- The outer left rail of the cage that protects a tracked mower's engine bay and carries its covers.
- Datum: the rail's foot, on a flat steel sill. All points are on the rail's axis, as outward / back / up, in mm.
- The covers' planes meet at 0/0/227, 0/645/352 and 80/755/352. The rail ends at 80/1,810/352.
- Two posts stand under it at 1,085 and 1,792 back. Ribs from the cage's middle meet it at 586, 945, 1,425 and 1,770 back.
- Cover edges stop 19 mm from the axis.
- Load: 1.5 kN downward, midway between the posts, from a branch or a person.
- Outdoors, knocked by brush.
- 40 a year.

One tube that follows all the cover planes needs no joints at the corners, where branches strike. I bend it from S235 tube, 34 × 3, which also welds easily to the posts and ribs.

The 34 mm outside leaves 2 mm between the tube and the cover edges. Between the posts the span is 707 mm. 1.5 kN in its middle gives at most 265 Nm, and with a section modulus of 2,080 mm³ that's 127 MPa, about half of yield.

The three bends share one radius of 70 mm, so one die makes them all. The first turns the upright front leg into the sloping nose. The other two lead the rail level and 80 mm outward to the full width of the cage. The rear end runs 18 mm past the last post and stays open for a plug.

The part in OpenSCAD (millimetres):

```openscad
// Hoop left, drawn where it stands on the machine: x points outward, y back and z up, and the rail's foot is at (370, -880, 716).

$fn = 128;

LIGHT = 6;
WAIST_Z = 710;
TUBE_D = 34;
TUBE_WALL = 3;
TUBE_BEND = 70;
RAIL_X = 450;
RAIL_Z = 1068;
WING_X = 370;
BONNET_SLOPE = 11;
CAGE_FRONT = -880;
RAIL_BACK = 930;
SHOULDER_Y = -125;
WING_Y = -235;
FOOT_Z = WAIST_Z + LIGHT;

function unit(v) = v / norm(v);

// Vector v turned by angle a about the unit axis n.
function turn(v, n, a) = v * cos(a) + cross(n, v) * sin(a) + n * (n * v) * (1 - cos(a));

// Direction of the leg that leaves point k.
function heading(points, k) = unit(points[k + 1] - points[k]);

// Axis and angle of the bend at point k.
function bend_axis(points, k) = unit(cross(heading(points, k - 1), heading(points, k)));
function bend_angle(points, k) = acos(heading(points, k - 1) * heading(points, k));

// A direction square to leg k, carried round the bends without twist.
function side(points, k) =
    k == 0
        ? let (t = heading(points, 0)) unit(cross(t, abs(t[0]) < 0.9 ? [1, 0, 0] : [0, 1, 0]))
        : turn(side(points, k - 1), bend_axis(points, k), bend_angle(points, k));

// Sections along the line, each [centre, direction, side], with an arc at each corner.
function rounded(points, radius) =
    let (last = len(points) - 1)
    concat(
        [[points[0], heading(points, 0), side(points, 0)]],
        [
            for (k = [1 : last - 1])
                let (
                    t = heading(points, k - 1),
                    u = side(points, k - 1),
                    n = bend_axis(points, k),
                    angle = bend_angle(points, k),
                    centre = points[k] - t * radius * tan(angle / 2) + cross(n, t) * radius,
                    steps = ceil($fn * angle / 360)
                )
                for (i = [0 : steps])
                    let (a = angle * i / steps, ta = turn(t, n, a))
                    [centre - cross(n, ta) * radius, ta, turn(u, n, a)]
        ],
        [[points[last], heading(points, last - 1), side(points, last - 1)]]
    );

// Points of a circle of radius r in a section.
function ring(section, r) =
    let (u = section[2], v = cross(section[1], u))
    [for (j = [0 : $fn - 1]) section[0] + r * (u * cos(360 * j / $fn) + v * sin(360 * j / $fn))];

// A bent tube.
module pipe(points, d, wall, radius) {
    path = rounded(points, radius);
    count = len(path);
    // out along the outer skin, back along the bore
    rings = concat(
        [for (i = [0 : count - 1]) ring(path[i], d / 2)],
        [for (i = [count - 1 : -1 : 0]) ring(path[i], d / 2 - wall)]
    );
    total = len(rings);
    polyhedron(
        points = [for (r = rings) for (p = r) p],
        faces = [
            for (i = [0 : total - 1])
                for (j = [0 : $fn - 1])
                    let (
                        i2 = (i + 1) % total,
                        j2 = (j + 1) % $fn,
                        a = i * $fn + j,
                        b = i2 * $fn + j,
                        c = i2 * $fn + j2,
                        e = i * $fn + j2
                    )
                    for (face = [[a, b, c], [a, c, e]]) face
        ],
        convexity = 6
    );
}

FALL = tan(BONNET_SLOPE);
HOOP_LINE = [
    [WING_X, CAGE_FRONT, FOOT_Z],
    [WING_X, CAGE_FRONT, RAIL_Z - (WING_Y - CAGE_FRONT) * FALL],
    [WING_X, WING_Y, RAIL_Z],
    [RAIL_X, SHOULDER_Y, RAIL_Z],
    [RAIL_X, RAIL_BACK, RAIL_Z]
];

pipe(HOOP_LINE, TUBE_D, TUBE_WALL, TUBE_BEND);
```
